Inside the head of a pipette, a lithium pack sits right behind a moving lead screw. This part holds the pack and keeps its wires off the screw.

All sizes in mm, from the screw's axis (x = y = 0) and the foot (z = 0), y rearward:
- Pack: 25 wide, 9 deep, 40 high, 19 g, front face y 4.4, base z 145. The user lifts it out upward by a pull tab.
- Rear shell: ribs behind the pack at y 13.7; two screw bosses at x ±17, z 160, ending at y 4.8, for 2.2 screws driven from the front.
- Lead screw: 4 across, its top rising to z 168.
- Motor: top at z 139.5.
- Main board: rear face y −12.3, with loose wires between.

The pack must not rattle out when the instrument is dropped into its stand. Make 8,000 a year.

One PC moulding does both jobs: a tray to the rear for the pack and a tube to the front for the screw.

The tray leaves 0.3 mm on each side of the pack. It is open to the rear, where the shell's ribs close it, and to the top, where the pack leaves. A tongue 6 mm wide and 1.3 mm thick stands above the tray. Its barb reaches 0.6 mm over the pack's top edge, with a 45° underside, so a pull on the tab springs it back. Over 15 mm of free length that strains it by 1.5 × 1.3 × 0.6 / 15² = 0.5%, which PC takes repeatedly.

The tube starts 0.8 mm above the motor. Its bore is 6 mm at the mouth and narrows slightly for draft. It is closed on top, 0.9 mm above the screw's highest point, so no wire can fall in from above. A mould slide from below forms it.

A bar 2 mm thick across the tray carries the two screw holes.

The model, in build123d:

```python
"""Battery holder. A tray for the pack, open to the rear and to the top, where a tongue clicks over the pack. A tube on its front keeps the wires off the lead screw."""

from build123d import *

CLEAR = 2.4
BOSS_D = 4.6
EAR_T = 2
PACK = (25, 9, 40)
PACK_Y = 4.4
PACK_Z = 145
PACK_PLAY = 0.3
HOLDER_WALL, HOLDER_TOP, TONGUE_W, TONGUE_BARB, HOLDER_SCREWS = 1.3, 170.5, 6, 0.6, [(-17, 160), (17, 160)]
GUARD_BORE, GUARD_Z = 6, 140.3
HOLDER_Y = PACK_Y - PACK_PLAY - HOLDER_WALL


def upright(y):
    """The plane at y, with product x and z as its axes. It faces the front."""
    return Plane.XZ.offset(-y)


def pins(plane, places, d, length, taper=0, mode=Mode.ADD):
    """Round bosses or holes in the part being built."""
    with BuildSketch(plane) as discs:
        with Locations(*places):
            Circle(d / 2)
    extrude(discs.sketch, length, taper=taper, mode=mode)


def pads(plane, places, size, length, taper=0, mode=Mode.ADD):
    """Oblong ribs, pads or pockets in the part being built."""
    with BuildSketch(plane) as oblongs:
        with Locations(*places):
            Rectangle(*size)
    extrude(oblongs.sketch, length, taper=taper, mode=mode)


wide, low, catch, floor = PACK[0] + 2 * PACK_PLAY, PACK_Z - HOLDER_WALL - 0.3, PACK_Z + PACK[2] + 0.2, HOLDER_Y + HOLDER_WALL
with BuildPart() as holder:
    pads(upright(HOLDER_Y), [(0, (low + HOLDER_TOP) / 2)], (wide + 2 * HOLDER_WALL + 0.2, HOLDER_TOP - low), -PACK[1], 0.6)
    with BuildSketch(upright(HOLDER_Y)):
        with Locations((0, HOLDER_SCREWS[0][1])):
            SlotCenterToCenter(2 * HOLDER_SCREWS[1][0], BOSS_D + 1)
    extrude(amount=-EAR_T)
    pads(upright(floor), [(0, PACK_Z + PACK[2] / 2)], (wide, PACK[2]), -PACK[1], -0.6, Mode.SUBTRACT)
    with BuildSketch(Plane.YZ):
        Polygon((HOLDER_Y, HOLDER_TOP - 1), (floor, HOLDER_TOP - 1), (floor, catch - 0.4), (PACK_Y + TONGUE_BARB, catch + 0.5), (PACK_Y + TONGUE_BARB, catch + 1), (floor, catch + 3.5), (HOLDER_Y, catch + 3.5), align=None)
    extrude(amount=TONGUE_W / 2, both=True)
    pins(upright(HOLDER_Y), HOLDER_SCREWS, CLEAR, -EAR_T, mode=Mode.SUBTRACT)
    with BuildSketch(Plane.XY.offset(GUARD_Z)):
        Circle(GUARD_BORE / 2 + HOLDER_WALL)
        Rectangle(GUARD_BORE + 2 * HOLDER_WALL, floor, align=(Align.CENTER, Align.MIN))
        split(bisect_by=upright(floor))
    extrude(amount=HOLDER_TOP - 0.3 - GUARD_Z)
    pins(Plane.XY.offset(GUARD_Z), [(0, 0)], GUARD_BORE, HOLDER_TOP - 0.3 - HOLDER_WALL - GUARD_Z, 0.6, Mode.SUBTRACT)

result = holder.part
```
